Behind an indoor robot's battery its black skirt has an opening, 192 mm wide and from 71 mm above the floor to the skirt's top at 153 mm, and this cover closes it flush. Under the cover's middle the skirt is cut away further, 92 mm wide, for a block with the dock's charging contacts, whose top is 70 mm above the floor. The skirt's outline at the top is a slightly squared oval (exponent 2.1), 478 mm wide and 558 mm long, and its wall draws in by 3 degrees toward the floor. Looking out through the cover are two 16 mm sonar barrels at x = ±12.5 mm, 125 mm up, and an 8 mm infrared receiver on the centreline, 97 mm up. A charge socket with a 16 mm thread sits square to the wall at x = 62 mm, 118 mm up, and is plugged by hand. A plastic block 70 mm wide, glued to the cover's inside and screwed to the chassis, holds the cover and the sensors. The yearly need is 200.

To look like part of the skirt, the cover needs the same curved, sloping wall, so I form it from ABS sheet with a 3 mm wall. At 200 a year a simple forming tool is enough, and the 3 degree slope and gentle curve release easily.

It is trimmed to 190.8 mm wide and starts 71.6 mm above the floor. That leaves an even 0.6 mm joint to the skirt, and 1.6 mm over the contacts' block, so it goes in and out without rubbing.

The sensor holes are drilled straight along the robot, since the sensors look straight back: 16.5 mm for the sonar barrels and 8.5 mm for the receiver, a quarter of a millimetre of play all round. The socket's 16.3 mm hole is drilled square to the curved wall instead, so that its flange and nut don't tilt when a plug is pushed in.

The model, in build123d:

```python
"""Rear panel. It shuts the battery's way through the skirt, and carries the charge socket; the sensors behind it look out through its holes"""

import math
from build123d import *

def pair(x, y):
    return [(x, y), (-x, y)]


WALL, FULLNESS = 3, 2.1
SKIRT_BOTTOM, SKIRT_TOP, SKIRT_HALF, SKIRT_FRONT, SKIRT_REAR, SKIRT_EDGE = 22, 153, 239, -276, 282, 14
SKIRT_DRAFT = 3
SONAR_PITCH = 25
SONAR_HOLE = 16.5
SEAM_GAP = 0.6
SOCKET_TURN, SOCKET_Z, SOCKET_HOLE = 75, 118, 16.3  # GX16 charge socket in the rear panel, by angle and height
REAR_PANEL_W = 192
REAR_PANEL_Z = 71
REAR_SENSOR_Y, REAR_SONAR_Z, DOCK_EYE_Z, DOCK_EYE_HOLE = 266, 125, 97, 8.5


def oval(turn):
    c, s = math.cos(math.radians(turn)), math.sin(math.radians(turn))
    r = (abs(c) ** FULLNESS + abs(s) ** FULLNESS) ** (-1 / FULLNESS)
    return r * c, r * s


def closed_curve(points):
    return Wire([Edge.make_spline(points, periodic=True, parameters=list(range(len(points) + 1)))])


def skirt_point(turn, z, inset):
    u, v = oval(turn)
    return Vector((SKIRT_HALF - inset) * u, (SKIRT_FRONT + SKIRT_REAR) / 2 + ((SKIRT_REAR - SKIRT_FRONT) / 2 - inset) * v, z)


def skirt_ring(z, inset):
    return closed_curve([skirt_point(turn, z, inset) for turn in range(90, 450, 10)])


def skirt_plane(turn, z):
    """The plane that touches the skirt's wall, with x level and z outward."""
    wall = lambda turn, z: skirt_point(turn, z, (SKIRT_TOP - z) * math.tan(math.radians(SKIRT_DRAFT)))
    along = wall(turn + 0.01, z) - wall(turn - 0.01, z)
    return Plane(wall(turn, z), along, along.cross(wall(turn, z + 1) - wall(turn, z)))


def skirt_body(inset=0, top=SKIRT_TOP):
    """A drafted wall that rolls in to a flat floor."""
    lean, edge, level = math.tan(math.radians(SKIRT_DRAFT)), SKIRT_EDGE - inset, SKIRT_BOTTOM + SKIRT_EDGE
    floor = (SKIRT_TOP - level) * lean + SKIRT_EDGE
    roll = Solid.make_loft([skirt_ring(level - edge * math.cos(math.radians(a)), floor - edge * math.sin(math.radians(a))) for a in range(0, 91, 15)])
    wall = Solid.make_loft([skirt_ring(level, floor - edge), skirt_ring(top, inset + (SKIRT_TOP - top) * lean)], ruled=True)
    return Solid(Shell([face for face in roll.faces() + wall.faces() if face.geom_type != GeomType.PLANE or abs(face.center().Z - level) > 1]))


ON_FLOOR = (Align.CENTER, Align.CENTER, Align.MIN)
REAR_WINDOWS = [(place, SONAR_HOLE) for place in pair(SONAR_PITCH / 2, REAR_SONAR_Z)] + [((0, DOCK_EYE_Z), DOCK_EYE_HOLE)]
SOCKET_SEAT = skirt_plane(SOCKET_TURN, SOCKET_Z).offset(0.15)

with BuildPart() as panel:
    with Locations((0, SKIRT_REAR, REAR_PANEL_Z + SEAM_GAP)):
        Box(REAR_PANEL_W - 2 * SEAM_GAP, 80, SKIRT_TOP - REAR_PANEL_Z - SEAM_GAP, align=ON_FLOOR)
    add(skirt_body(0, SKIRT_TOP + 1), mode=Mode.INTERSECT)
    add(skirt_body(WALL, SKIRT_TOP + 1), mode=Mode.SUBTRACT)
    with BuildSketch(Plane.XZ.offset(-REAR_SENSOR_Y)):
        for place, d in REAR_WINDOWS:
            with Locations(place):
                Circle(d / 2)
    extrude(amount=-20, mode=Mode.SUBTRACT)
    with Locations(SOCKET_SEAT):
        Cylinder(SOCKET_HOLE / 2, 4 * WALL, mode=Mode.SUBTRACT)

result = panel.part
```
